- Endless track for one side of a 2.8 kg robot that is thrown and lands on its tracks. 400 a year.
- It runs round two wheels, 101 mm across and 27 mm wide, with axles 140.2 mm apart. No tensioner.
- Each wheel has 15 round pegs in the middle of its rim, 6.5 mm thick at the root and 4 mm high.
- Pull: up to 27 N, where the drive slips. In a landing, 4 kN presses it between wheel and floor.
- It must not come off the pegs, whether it is thrown or turns on the spot.
- An arm swings past, 32.8 mm outside the rim's middle plane.
- Mud, sand, salt water, concrete.

With no tensioner, the track stays on only if it can't stretch. To lift over the pegs round half a wheel it would need π x 4 = 12.6 mm more length. Rubber alone would give that, so the band has room for two endless aramid cords, 14.5 x 0.4 mm, on the pitch line. They leave 11 mm between them for the holes.

The band is natural rubber, compression moulded round the cords, 43 mm wide and 2.5 mm thick. Cords 16 mm wide would lie bare at both its edges, for 16 + 11 + 16 = 43 mm: sand would fray them there, and salt water would creep in along them. So they are ordered 14.5 mm wide, and 1.5 mm of rubber covers each outer edge: 1.5 + 14.5 + 11 + 14.5 + 1.5 = 43 mm. Taking the pitch line 1 mm above the rim, 15 pegs give a pitch of 21.6 mm, and the axle distance then asks for 28 holes. They are 9 mm across, so a 6.5 mm peg enters freely even with grit on it.

A chevron cleat stands between each two holes. It is 4 mm high in the middle and falls to 1.2 mm at the edges.

CAD program (CadQuery, mm):

```python
"""Track. It runs without tension. To lift off the pegs it would have to grow by 12 mm, which its cords don't allow."""

import math
import cadquery as cq

SIDES = (1, -1)  # left, right
RIM_R = 50.5
PEGS = 15
PEG_ANGLE = -9
TRACK_W = 43
BELT_T = 2.5
LINKS = 28
HOLE_D = 9
BOW = 6
CLEAT_H, CLEAT_END_H, CLEAT_TOP, CLEAT_BAR, CLEAT_SWEEP = 4, 1.2, 3.2, 20, 14
BAND_W, BAND_T = 14.5, 0.4  # an endless aramid band on the pitch line, on each side of the holes
BAND_COVER = 1.5  # rubber over each band's outer edge, against sand and salt water
BANDS = (BAND_COVER - TRACK_W / 2, TRACK_W / 2 - BAND_COVER - BAND_W)
PITCH_R = RIM_R + 1
PITCH = 2 * math.pi * PITCH_R / PEGS
WHEELBASE = (LINKS - PEGS) / 2 * PITCH
BOW_R = WHEELBASE / 2 / math.sin(math.radians(BOW))  # the upper run springs up in a flat arc
BOW_CENTRE = (WHEELBASE / 2, -BOW_R * math.cos(math.radians(BOW)))
TRACK_ARCS = [((0, 0), PITCH_R, -90, 90 - BOW), (BOW_CENTRE, BOW_R + PITCH_R, 90 - BOW, 90 + BOW), ((WHEELBASE, 0), PITCH_R, 90 + BOW, 270)]
TRACK_SPANS = [r * math.radians(b - a) for _, r, a, b in TRACK_ARCS]
TRACK_L = sum(TRACK_SPANS) + WHEELBASE


def on_track(run, across=0.0):
    """A plane on the track's running face, so far along the cord from under the front wheel: x along the track, y outward."""
    run, lift = run % TRACK_L, RIM_R + BELT_T - PITCH_R
    for ((x, y), r, first, _), span in zip(TRACK_ARCS, TRACK_SPANS):
        if run <= span:
            a = math.radians(first) + run / r
            return cq.Plane((x - (r + lift) * math.cos(a), y + (r + lift) * math.sin(a), across), (math.sin(a), math.cos(a), 0), (0, 0, 1))
        run -= span
    return cq.Plane((WHEELBASE - run, -PITCH_R - lift, across), (-1, 0, 0), (0, 0, 1))


def track_outline(depth, z):
    """The closed line that lies so deep under the running face, drawn at height z."""
    marks = [sum(TRACK_SPANS[:k]) for k in range(4)]
    spot = lambda run: on_track(run).toWorldCoords((0, -depth)).toTuple()[:2]
    outline = cq.Workplane("XY", origin=(0, 0, z)).moveTo(*spot(0))
    for a, b in zip(marks, marks[1:]):
        outline = outline.threePointArc(spot((a + b) / 2), spot(b))
    return outline.close()


def cleat_section(run, across, height, top):
    foot = top / 2 + 0.15 * (height + 1)
    plane = on_track(run, across)
    points = [(-foot, -1), (foot, -1), (top / 2, height), (-top / 2, height)]
    return cq.Wire.makePolygon([plane.toWorldCoords(p) for p in points], close=True)


def make_track_cord(z):
    depth = RIM_R + BELT_T - PITCH_R
    inside = track_outline(depth + BAND_T / 2, z).extrude(BAND_W)
    return track_outline(depth - BAND_T / 2, z).extrude(BAND_W).cut(inside)


holes = [PITCH_R * math.radians(90 + PEG_ANGLE) + k * TRACK_L / LINKS for k in range(LINKS)]
track = track_outline(0, -TRACK_W / 2).extrude(TRACK_W)
track = track.cut(track_outline(BELT_T, -TRACK_W / 2).extrude(TRACK_W))

cleats = []
for run in holes:  # a flat-topped chevron between each two holes
    bar = [cleat_section(run + PITCH / 2, s * CLEAT_BAR / 2, CLEAT_H, CLEAT_TOP) for s in SIDES]
    ends = [cleat_section(run + PITCH / 2 - CLEAT_SWEEP, s * TRACK_W / 2, CLEAT_END_H, CLEAT_TOP + 1) for s in SIDES]
    cleats.append(cq.Solid.makeLoft([ends[0], *bar, ends[1]], True))
track = track.union(cq.Workplane().newObject(cleats))

pins = []
for run in holes:
    plane = on_track(run)
    pins.append(cq.Solid.makeCylinder(HOLE_D / 2, 3 * BELT_T, plane.toWorldCoords((0, -1.5 * BELT_T)), plane.yDir))
track = track.cut(cq.Workplane().newObject(pins))

for z in BANDS:
    track = track.cut(make_track_cord(z))

result = track
```
